I need the piece that joins the two plastic shell halves along the straight sides of a towed sonar body. It sits inside, across the seam. Take the seam's height as datum. Above and below it the inner faces of the shell lean back 13° from upright. One M6 × 16 screw comes through each half from outside, 19 mm from the seam measured along the slope. It passes a 1.6 mm washer, 5 mm of shell and a rubber pad, 20 mm across and 2.7 mm thick when squeezed, and your piece has to hold it with no loose nut, since nobody can reach inside once the shell is shut. A stainless 316 strip, 10 mm high, runs along the seam and has to stay fixed to the outer side of your piece. The load is only screw clamp and handling. It lives in sea water. We need 120 a year.

The screws close blind, so the threads have to be in the tab itself. Stainless 316 stands sea water and welds to the strip.

A 22 mm wide blank is laser-cut from 6 mm plate and bent once by 26°, which lays each leg along its shell face at 13°. The inside radius is 6 mm, equal to the thickness. The M6 holes are drilled and tapped after bending, square to each leg.

The thickness comes from the screw. After washer, shell and pad, 16 − 9.3 = 6.7 mm is left, so it fills all 6 mm of thread and just shows behind. The width leaves 1 mm on each side of the 20 mm pad, and the 32 mm legs run more than 3 mm past it. Near the ridge the pad starts 9 mm out, which leaves the middle free for the 10 mm strip and its welds.

CAD program (build123d, mm):

```python
"""Side tab, drawn lying on its back: x runs up from the seam's height and z points out to the shell, from the line where the legs' outer faces would meet."""

import math
from build123d import *

UPPER, LOWER = 1, -1
TAB_WIDTH = 22
TAB_LEG = 32
TAB_THICK = 6
TAB_HOLE = 19
TAB_BEND = 6
SIDE_TAB_LEAN = 13
TOP = (Align.CENTER, Align.CENTER, Align.MAX)


def tab_leg(half, lean):
    """On a tab: its outer face, at the hole for that half of the shell."""
    return Rot(0, half * lean, 0) * Pos(half * TAB_HOLE, 0, 0)


def polar(radius, angle):
    return radius * math.cos(math.radians(angle)), radius * math.sin(math.radians(angle))


def bent_line(corners):
    """A line through corners (x, y, radius), between two plain ends."""
    with BuildLine() as line:
        FilletPolyline(*[corner[:2] for corner in corners], radius=[corner[2] for corner in corners[1:-1]])
    return line.line


def band(corners, thick):
    """The section of a strip that is bent along a middle line."""
    with BuildSketch() as sketch:
        trace(bent_line(corners).edges(), line_width=thick)
    return sketch.sketch


def bore_down(places, d, depth):
    """Holes that go down from each place."""
    with Locations(*places):
        Cylinder(d / 2, depth, align=TOP, mode=Mode.SUBTRACT)


def tab_line(lean):
    """The middle line of a tab, as (x, z)."""
    ridge = -TAB_THICK / 2 / math.cos(math.radians(lean))
    x, drop = polar(TAB_LEG, lean)
    return [(-x, ridge - drop), (0, ridge, TAB_BEND + TAB_THICK / 2), (x, ridge - drop)]


lean = SIDE_TAB_LEAN

with BuildPart() as part:
    extrude(Plane.XZ * band(tab_line(lean), TAB_THICK), amount=TAB_WIDTH / 2, both=True)
    bore_down([tab_leg(half, lean) for half in (UPPER, LOWER)], 6, TAB_THICK)

result = part.part
```
